- Closes the outer end of a drone's V-tail panel, carries the outer end of its hinge rod and keeps the rod from sliding out.
- Datum: the leading edge at the panel's end face; distances run aft along the chord.
- Panel: symmetrical section, 10% thick, chord 217 mm at the face. It has a 5.3 mm hole at 61 mm and a 9 mm hole at 106 mm.
- Hinge rod: 3 mm in diameter, at 152 mm, reaching 8.5 mm past the face. The panel's own face ends at 147 mm.
- The control surface ends 1.5 mm short of the face and must swing freely.
- It may add up to 110 mm of span.
- About 5 N of air load, up to 20 N across the hinge rod, and knocks in transport.
- Two per aircraft, left and right: 120 a year.

The section is symmetrical, so I keep every feature on the chord plane. One shape then serves both sides, turned over.

It is a hollow PA12 print with 0.9 mm walls, since weight out here is far from the balance point. Its outermost 13 mm is solid, though, and weighs about 13 g. The end wall is 2 mm and gives the glue a flat face. Over 96 mm of span the leading edge sweeps back and the chord shrinks to about 62 mm, which rounds off the corner most likely to be knocked.

A 5 mm peg stands 3 mm into the panel's hole. It does not stop the tip from turning, and the hinge rod cannot either, since its outer end is free until the tip holds it. So the tip is turned until its skin lies flush with the panel's, from the leading edge to 147 mm, and is taped there while the glue cures.

The rod enters a 3.2 mm blind bore in an 8 mm boss, which carries its outer end. The bore's end stops it 0.3 mm beyond its place, so it can neither creep out nor be clamped.

Two 9 mm holes in the joint face let the powder out. Once bonded, they are hidden.

CAD program (CadQuery, mm):

```python
"""Tail tip.

x runs out along the span, y aft and z square to the chord plane.
The leading edge at the panel's end face lies at x = 471.5, y = 1018.6, z = 0.
"""

import math
import cadquery as cq

BOND = 0.15  # glue line
SEAM = 0.09  # a share of the trailing edge's thickness
FIT = 0.2  # play of the hinge rod in its bore
TAIL_Y = 1236
REAR_LEG_Y = 1046
WING_WALL = 0.47  # the wing's skin; here it only sets the trailing edge's thickness
EDGE = 2 * (WING_WALL + SEAM)  # thickness of trailing edges


class Panel:
    """A straight-tapered lifting surface: x along the span, y along the chord, z up from the chord."""

    def __init__(self, span, nose, tail, thick, camber, hinge, flap):
        self.span = span
        self.nose = nose
        self.tail = tail
        self.thick = thick
        self.camber = camber
        self.hinge = hinge  # y of the control surface's axis
        self.flap = flap  # its ends

    def edges(self, x):
        t = (x - self.span[0]) / (self.span[1] - self.span[0])
        return [a + (b - a) * t for a, b in (self.nose, self.tail)]

    def point(self, u, edges, inset=0.0):
        """y and z on the section: u runs from -1 under the tail through 0 at the nose to 1."""
        def at(u):
            s, chord = u * u, edges[1] - edges[0]
            half = 5 * self.thick * chord * (0.2969 * abs(u) - 0.126 * s - 0.3516 * s**2 + 0.2843 * s**3 - 0.1036 * s**4)
            return complex(edges[0] + chord * s, 4 * self.camber * chord * s * (1 - s) * (1.3 - 0.6 * s) + (half + s * EDGE / 2) * math.copysign(1, u))
        way = at(u + 1e-4) - at(u - 1e-4)
        p = at(u) - 1j * inset * way / abs(way)
        return p.real, p.imag

    def profile(self, x, inset, upto, edges):
        """The closed outline at x, over that share of the chord."""
        return closed([(x, *self.point(math.sqrt(upto) * k / 18, edges, inset)) for k in range(-18, 19)])


TIP_WALL = 0.9
HINGE_D = 3
FLAP_GAP = 1.5
TAIL = Panel((85, 568), (905, 1047), (TAIL_Y, TAIL_Y), 0.10, 0, 1171, (104, 470))
TAIL_ROOT, TAIL_JOINT = 93, TAIL.flap[1] + FLAP_GAP  # seams of root and tip
TAIL_TIP_ROWS = [(TAIL_JOINT + BOND, 0, 0), (500, 0, 0), (526, 3, 0), (547, 26, 0), (561, 68, 1), (568, 122, 5)]
TAIL_ROD_Y = REAR_LEG_Y


def closed(points):
    """A spline and the line that closes it."""
    points = [cq.Vector(*p) for p in points]
    spline = cq.Edge.makeSpline(points, parameters=list(range(len(points))))
    return cq.Wire.assembleEdges([spline, cq.Edge.makeLine(points[-1], points[0])])


def rod(start, d, length):
    """A cylinder along x; a negative length runs inboard."""
    return cq.Workplane("YZ", origin=start).circle(d / 2).extrude(length)


def fair_curve(xs, ys):
    """The natural cubic spline through the points, as a function."""
    h = [b - a for a, b in zip(xs, xs[1:])]
    slope = [(b - a) / d for a, b, d in zip(ys, ys[1:], h)]
    m = [0.0] * len(xs)
    for _ in range(40):
        for k in range(1, len(h)):
            m[k] = (6 * (slope[k] - slope[k - 1]) - h[k - 1] * m[k - 1] - h[k] * m[k + 1]) / (2 * (h[k - 1] + h[k]))

    def value(x):
        k = min(max(sum(x > v for v in xs) - 1, 0), len(h) - 1)
        t = x - xs[k]
        return ys[k] + t * (slope[k] - h[k] * (2 * m[k] + m[k + 1]) / 6) + t * t * m[k] / 2 + t**3 * (m[k + 1] - m[k]) / (6 * h[k])
    return value


def faired(rows, steps=4):
    """The rows of a loft, with more of them between on fair curves."""
    curves = [fair_curve(range(len(rows)), column) for column in zip(*rows)]
    return [[curve(k / steps) for curve in curves] for k in range(steps * (len(rows) - 1) + 1)]


def tip_body(panel, rows, wall=0.0):
    """A tip's outer form or, given a wall, its hollow."""
    sections = []
    for x, nose, tail in faired(rows):
        x += 2 * (bool(wall) and not sections)  # the end wall
        y0, y1 = panel.edges(x)
        if not wall:
            sections.append(panel.profile(x, 0, 1, (y0 + nose, y1 - tail)))
        elif x < rows[-2][0] - 4:
            sections.append(panel.profile(x, wall, 0.9, (y0 + 1.12 * nose + 0.3, y1 - tail)))
    return cq.Workplane(obj=cq.Solid.makeLoft(sections))


RUDDER_ROD = (TAIL_ROOT + 2, TAIL.flap[1] + 10)
TAIL_PEG, TAIL_DRAIN = (1080, 5), (1125, 9)  # y and diameter of the tip's peg and of the powder's way out

x = TAIL_TIP_ROWS[0][0]
room = tip_body(TAIL, TAIL_TIP_ROWS, TIP_WALL).cut(rod((x, TAIL.hinge, 0), 8, 12))

result = (
    tip_body(TAIL, TAIL_TIP_ROWS)
    .union(rod((x + 1, TAIL_PEG[0], 0), TAIL_PEG[1], -4))
    .cut(room)
    .cut(rod((x - 1, TAIL_DRAIN[0], 0), TAIL_DRAIN[1], 5))
    .cut(rod((x - 1, TAIL_ROD_Y + 6, 0), TAIL_DRAIN[1], 5))
    .cut(rod((RUDDER_ROD[1] + 0.3, TAIL.hinge, 0), HINGE_D + FIT, -12))
)
```
